This part holds the debris in a pool robot. Water enters from below, and leaves through filter cloth fixed to the part's walls.

Datum: z from the pool floor, x and y from the centre of the deck opening.

- Drops in through an opening of 236 × 140 mm, corner radius 26, above z 190.
- Stands on a seat at z 24.5.
- Inlet throat: 165 × 35 mm outside at its foot at z 17.5, narrowing upward by 2° a side, up to z 34, centred 20 mm to the rear. It must enter the part with little leakage.
- A silicone flap, 166 × 40 mm, with three 4 mm plugs at 60 mm pitch, shuts the inlet when the pump stops.
- A cover rests on the rim at z 190. Its two hooks, at the ends in x, point inward to x ±113 and catch upward at z 174.9.
- Holds at least 3.5 l and 1 kg of wet debris.
- Flow: 150 l/min, with little loss.
- 30,000 a year, in chlorinated water.

The frame needs large windows. Twenty-four openings of 32 × 64 mm give about 0.049 m², so 2.5 l/s passes them at 51 mm/s before the cloth's own blockage. Ribs of 5 and 6 mm between them carry the cloth.

PP stands chlorine, and it melts through the mesh to hold it. The frame is injection moulded, with four slides for the windows. Walls are 2.6 mm thick with 1.5° of draft, which also guides the basket into its seat.

The body is 224 × 132 mm at the top and holds about 4 l. A flange 2 mm wider stiffens the rim and carries the cover.

A hollow chimney in the floor takes the throat with about 0.7 mm of play a side. Its roof, at z 62, has a slot of 154 × 22 mm and three 4 mm holes for the flap's plugs. The flap lies on top, so debris shuts it rather than pushing it open.

A ledge at each end, with its underside at z 175, holds the cover's hooks.

The part in FreeCAD (millimetres):

```python
"""Basket. z is the height above the pool floor and +y is forward; the centre of the deck opening lies at x 0, y -230."""

import math
import FreeCAD as App
import Part
from FreeCAD import Vector

WALL = 3
PLATE = 2.5  # thickness of the rim's flange and of the ledges for the hooks
MOUTH_Y = -250
MOUTH_LONG = 160
MOUTH_WIDE = 30
BOSS_TOP = 24.5
FLAP_PLUGS = (-60, 0, 60)
INLET_Y = MOUTH_Y + 12.5
BASKET_Y, BASKET_HALF, BASKET_DEEP, BASKET_CORNER, BASKET_TOP, BASKET_WALL, BASKET_DRAFT = -230, 112, 66, 22, 190, 2.6, 1.5
WINDOW_ROWS = ((40, 104), (110, 174))
WINDOW = 32
WINDOW_PITCH = 37
CHIMNEY_TOP, BASKET_CATCH = 62, 175
UP = Vector(0, 0, 1)


def slope(degrees):
    return math.tan(math.radians(degrees))


def outline(x0, x1, y0, y1, z, corner):
    """A rectangle with round corners at height z."""
    centres = ((x1 - corner, y1 - corner), (x0 + corner, y1 - corner), (x0 + corner, y0 + corner), (x1 - corner, y0 + corner))
    arcs = [Part.makeCircle(corner, Vector(x, y, z), UP, 90 * k, 90 * k + 90) for k, (x, y) in enumerate(centres)]
    edges = []
    for k, arc in enumerate(arcs):
        following = arcs[(k + 1) % 4]
        edges += [arc, Part.makeLine(arc.Vertexes[-1].Point, following.Vertexes[0].Point)]
    return Part.Wire(edges)


def pad(x0, x1, y0, y1, z0, z1, draft, corner):
    """A rib or pocket with the given outline at z0, narrowing toward z1."""
    start = outline(x0, x1, y0, y1, z0, corner)
    if not draft:
        return Part.Face(start).extrude(Vector(0, 0, z1 - z0))
    inward = abs(z1 - z0) * slope(draft)
    end = outline(x0 + inward, x1 - inward, y0 + inward, y1 - inward, z1, corner - inward)
    return Part.makeLoft([start, end], True, True)


def both(solid):
    """A feature and its mirror image on the other side."""
    return [solid, solid.mirror(Vector(0, 0, 0), Vector(1, 0, 0))]


def basket_body(inset=0, past=0):
    grow = past * slope(BASKET_DRAFT) - inset
    half, deep = BASKET_HALF + grow, BASKET_DEEP + grow
    return pad(-half, half, BASKET_Y - deep, BASKET_Y + deep, BASKET_TOP + past, BOSS_TOP + inset, BASKET_DRAFT, BASKET_CORNER + grow)


def chimney(grow=0):
    """The room under the basket that takes the inlet throat."""
    half, wide = MOUTH_LONG / 2 + 3 + grow, MOUTH_WIDE / 2 + 3 + grow
    return pad(-half, half, MOUTH_Y - wide, MOUTH_Y + wide, BOSS_TOP - 1 + grow, CHIMNEY_TOP - WALL + grow * WALL / BASKET_WALL, 1.5, 6 + grow)


def basket_windows(turn, depth, count):
    """The windows of two opposite walls, each cut straight across the basket."""
    place = App.Placement(Vector(0, BASKET_Y, 0), turn)
    spots = [(k - (count - 1) / 2) * WINDOW_PITCH for k in range(count)]
    return [
        pad(u - WINDOW / 2, u + WINDOW / 2, low, high, -depth - 1, depth + 1, 0, 3).transformed(place.toMatrix())
        for u in spots
        for low, high in WINDOW_ROWS
    ]


rim = pad(
    -BASKET_HALF - 2, BASKET_HALF + 2,
    BASKET_Y - BASKET_DEEP - 2, BASKET_Y + BASKET_DEEP + 2,
    BASKET_TOP - PLATE, BASKET_TOP, 0, BASKET_CORNER + 2,
)
ledge = Part.makeBox(3, 24, PLATE, Vector(BASKET_HALF - 1, BASKET_Y - 12, BASKET_CATCH))
basket = basket_body().fuse(rim).removeSplitter()
basket = basket.multiFuse(both(ledge)).removeSplitter()  # the cover's hooks catch under these
basket = basket.cut(basket_body(BASKET_WALL, 1))

# front and rear walls, then right and left walls
basket = basket.cut(basket_windows(App.Rotation(Vector(1, 0, 0), 90), BASKET_DEEP, 4))
basket = basket.cut(basket_windows(App.Rotation(Vector(1, 1, 1), 120), BASKET_HALF, 2))

basket = basket.fuse(chimney(BASKET_WALL)).removeSplitter()
basket = basket.cut(chimney())

# inlet opening and the holes for the flap's plugs
low = CHIMNEY_TOP - WALL - 1
high = CHIMNEY_TOP + 1
half = (MOUTH_LONG - 6) / 2
openings = [pad(-half, half, MOUTH_Y - 15, MOUTH_Y + 7, low, high, 0, 4)]
openings += [Part.makeCylinder(2, high - low, Vector(x, INLET_Y, low)) for x in FLAP_PLUGS]
basket = basket.cut(openings)

result = basket.removeSplitter()
Part.show(result)
```
